Design the shell that joins a thruster's pod to its gear case and carries the motor. Oil inside, sea outside, nearly equal pressure. Datum: the seam with the pod, positive towards the propeller.
- Pod barrel: 230 outside, 200 bore, sealed; two 6 × 20 dowels on 215 at 120° and 300°.
- Rear plate at -55, with a 169.85 pilot 3.5 long: eight M5 on 185 from 30°, entering 11; eight M6 on 182 from 7.5°, entering 18.5 and pulling 53 kN together.
- Stator 170 × 120, from -51 to 69. Windings 146 across reach 91. It must not turn, and it sheds about 1 kW.
- A 159.94 plate from 101 to 156.
- Gear case at 200: flange 198, sealed spigot 159.94 × 28; eight M6 on 186, 15° either side of each quarter, entering 15.
- Torque 270 Nm when the propeller jams.
- 60 a year.

Stator and pod must share one axis, so the stator's seat and the rear spigot are cut in one chucking. The piece is turned from thick titanium grade 2 tube, which needs no coating in the sea.

The seat is bored to 169.91 mm. The 170 mm stator is shrunk in, which holds it against its torque and gives its heat a metal path. It stops on a shoulder at 69, where the bore narrows to 150 mm and still clears the windings.

The spigot is 199.84 mm, with 0.16 mm of play because the shrunk stator swells it. Its ring of about 15 mm leaves room for both circles of threads. One O-ring groove lies 14 mm from the seam.

Outside, a 230 mm land of 23 mm continues the pod. A cone of 53 mm then drops to 175 mm, which saves weight. Over the 160 mm front bore 7.5 mm of wall remains. The 198 mm flange is 18 thick, tapped right through, and the bore has a 20° mouth for the gear case's O-ring.

The part in CadQuery (millimetres):

```python
"""Motor housing."""

from math import cos, radians, sin, tan
import cadquery as cq


class Bolts:
    def __init__(self, size, length, pcd, angles):
        self.size, self.length, self.pcd, self.angles = size, length, pcd, angles


def evenly(count, first=0):
    return [first + 360 * k / count for k in range(count)]


def polar(r, angle):
    return r * cos(radians(angle)), r * sin(radians(angle))


def spots(bolts, turn=0):
    return [polar(bolts.pcd / 2, a + turn) for a in bolts.angles]


pod_turn = 30  # the rear threads and the dowel holes are turned this far from +X, with the pod
close_fit = 0.02
pod_play = 0.16  # the stator swells its housing's spigot by 0.07
shrink = 0.09
edge = 0.5
lead_in = 1
pitch = {3: 0.5, 4: 0.7, 5: 0.8, 6: 1, 8: 1.25}
dowel_d, dowel_l = 6, 20
gland_w = 4.8
gland_h = 2.8
mouth_l, mouth_angle = 3, 20  # lead-in of each bore that a ring enters
pod_d = 230
cover_t = 10
barrel_x, barrel_l = cover_t, 330
barrel_bore = 200
rear_bore_l = 99
pod_dowels = Bolts(dowel_d, dowel_l, 215, [90, 270])
clamp_t = 12
clamp_grip = 5.5
clamp_x = barrel_x + rear_bore_l - clamp_t
clamp_bolts = Bolts(6, 200, 182, evenly(8, 22.5))
housing_x, housing_l = barrel_x + barrel_l, 200
housing_spigot, housing_land, cone_l = 55, 23, 53
waist_d, flange_d, housing_flange_t = 175, 198, 18
housing_gland = -14
housing_waist, housing_bore, housing_bore_l = 150, 160, 104
main_bolts = Bolts(6, 40, 186, [a + b for a in evenly(4) for b in (-15, 15)])
clamp_span = housing_x - housing_spigot - (clamp_x + clamp_t - clamp_grip)
stator_d = 170
stack_l = 120
stator_x = 289
rear_bolts, rear_grip = Bolts(5, 50, 185, evenly(8)), 39


def tap_depth(bolts, grip):
    """Full thread to two pitches past the screw's tip."""
    return bolts.length - grip + 2 * pitch[bolts.size]


def half_section(*corners):
    """Corners are (diameter, z). A third number chamfers that corner; a negative one rounds it."""
    points = [(c[0] / 2, c[1]) for c in corners]
    section = cq.Sketch().polygon(points + points[:1])
    for d, z, size in (c for c in corners if len(c) == 3):
        corner = section.reset().vertices(cq.selectors.NearestToPointSelector((d / 2, z, 0)))
        section = corner.chamfer(size) if size > 0 else corner.fillet(-size)
    return section.reset()


def turned(*corners):
    """The half section, revolved about Z."""
    return cq.Workplane("XZ").placeSketch(half_section(*corners)).revolve(360, (0, 0, 0), (0, 1, 0))


def groove(d, depth, start, width):
    return [(d, start), (d - 2 * depth, start), (d - 2 * depth, start + width), (d, start + width)]


def gland(bore, play, middle, height=gland_h):
    """The O-ring groove in a spigot that enters that bore."""
    return groove(bore - play, height - play / 2, middle - gland_w / 2, gland_w)


def mouth(bore, z, way):
    """The lead-in of a bore that runs that way from the face at z."""
    return [(round(bore + 2 * mouth_l * tan(radians(mouth_angle)), 1), z), (bore, z + way * mouth_l)]


def holes(body, z, way, places, d, depth, point=False):
    """Holes that run that way from the face at z, flat or ending in the drill's point."""
    tip = depth + point * d / 2 * tan(radians(31))
    cutter = turned((0, z), (d, z), (d, z + way * depth), (0, z + way * tip)).val()
    return body.cut(cq.Workplane("XY").pushPoints(places).eachpoint(lambda loc: cutter.moved(loc)))


def tapped_holes(body, z, way, places, size, depth):
    body = holes(body, z, way, places, size, depth)
    return holes(body, z, way, places, size - pitch[size], depth + 3 * pitch[size], point=True)


def dowel_holes(body, z, way, places):
    body = holes(body, z, way, places, dowel_d - close_fit, dowel_l / 2 + 0.5)
    return holes(body, z, way, places, dowel_d - 0.2, dowel_l / 2 + 2, point=True)


spigot, flange = barrel_bore - pod_play, housing_l - housing_flange_t
seat, stop, step = stator_d - shrink, stator_x + stack_l - housing_x, housing_l - housing_bore_l
housing = turned((seat, -housing_spigot, lead_in), (spigot, -housing_spigot, lead_in), *gland(barrel_bore, pod_play, housing_gland), (spigot, 0),
                 (pod_d, 0, edge), (pod_d, housing_land), (waist_d, housing_land + cone_l), (waist_d, flange, -2), (flange_d, flange, lead_in),
                 (flange_d, housing_l, lead_in), *mouth(housing_bore, housing_l, -1), (housing_bore, step), (housing_waist, step, edge),
                 (housing_waist, stop, edge), (seat, stop))
housing = tapped_holes(housing, -housing_spigot, 1, spots(rear_bolts, pod_turn), rear_bolts.size, tap_depth(rear_bolts, rear_grip))
housing = tapped_holes(housing, -housing_spigot, 1, spots(clamp_bolts, pod_turn), clamp_bolts.size, tap_depth(clamp_bolts, clamp_span))
housing = dowel_holes(housing, 0, 1, spots(pod_dowels, pod_turn))
housing = holes(housing, housing_l, -1, spots(main_bolts), main_bolts.size, housing_flange_t + 0.5)

result = housing
```
